Thirteen cables, the thickest 16 mm across, come up through the hollow middle of a robot's turning base and bend outward at the top. This piece is the edge that they bend over. The base swings ±180 degrees, so the cables rub on it all day.

It sits in a steel collar with a bore of 70 mm, 8 mm deep. Below it, flush with the floor of that bore, ends a plastic liner of 48 mm bore, and the cables must not catch at the joint. Nothing may stand above the collar's rim. The gearing round the tube makes the place warm, and there is cardboard dust. The piece must stay put without being touched again. Yearly need: 300.

The cables' sheaths need a smooth, slippery edge that doesn't wear them, so the ring is acetal, turned from bar.

It starts at the liner's 48 bore, so there is no step at the joint, and opens in three growing tapers to 66 at the rim. Tapers alone would not make the mouth smooth: its four corners, from the end of the 48 bore to the rim, turn by 17 to 32 degrees each, and if they were sharp, the cables would rub on these ridges. So they are rounded to a radius of 3. That spreads the bend over 7.5 of the 8 of height. The last rounding ends at 66.9 across and leaves a flat rim about 1.2 wide at the top.

The outside is 70.2 for a bore of 70. This press fit holds the ring without screws or glue, whose heads or edges would lie in the cables' way. Acetal expands more than steel, so inside a steel collar the fit tightens as the base warms up. On the outside of a steel part it would come loose. Small chamfers on the outer edges start it into the bore.

The part in CadQuery (millimetres):

```python
"""Bell mouth, its rim upward. Heights count from the underside of the robot's base: the floor of the collar's bore lies at z = 402, and the collar's rim at 410."""

import cadquery as cq

EDGE = 0.5  # chamfer on turned ends and shoulders

TUBE_TOP = 400
LINER_BORE = 48
LINER_TOP = TUBE_TOP + 2
COLLAR_TOP = 410
MOUTH_D, MOUTH_SEAT_D, MOUTH_PRESS = 66, 70, 0.2  # the cables bend over a bell mouth of acetal, which lies inside the collar and so tightens when warm
MOUTH_ROUND = 3  # on the corners between the tapers, so that the sheaths meet no ridge

outer_d = MOUTH_SEAT_D + MOUTH_PRESS

# (diameter, z) points: up the chamfered outside, then down the mouth
BELL_MOUTH = [
    (outer_d - 2 * EDGE, LINER_TOP),
    (outer_d, LINER_TOP + EDGE),
    (outer_d, COLLAR_TOP - EDGE),
    (outer_d - 2 * EDGE, COLLAR_TOP),
    (MOUTH_D, COLLAR_TOP),
    (LINER_BORE + 8, COLLAR_TOP - 1.5),
    (LINER_BORE + 2, COLLAR_TOP - 4),
    (LINER_BORE, LINER_TOP + 1),
    (LINER_BORE, LINER_TOP),
]

result = (
    cq.Workplane("XZ")
    .polyline([(d / 2, z) for d, z in BELL_MOUTH])
    .close()
    .revolve(360, (0, 0), (0, 1))
    # the mouth's corners, from the end of the liner's bore to the rim; the joint with the liner stays square
    .edges("%CIRCLE")
    .filter(lambda e: e.radius() < MOUTH_D / 2 + 0.1 and e.Center().z > LINER_TOP + 0.1)
    .fillet(MOUTH_ROUND)
)
```
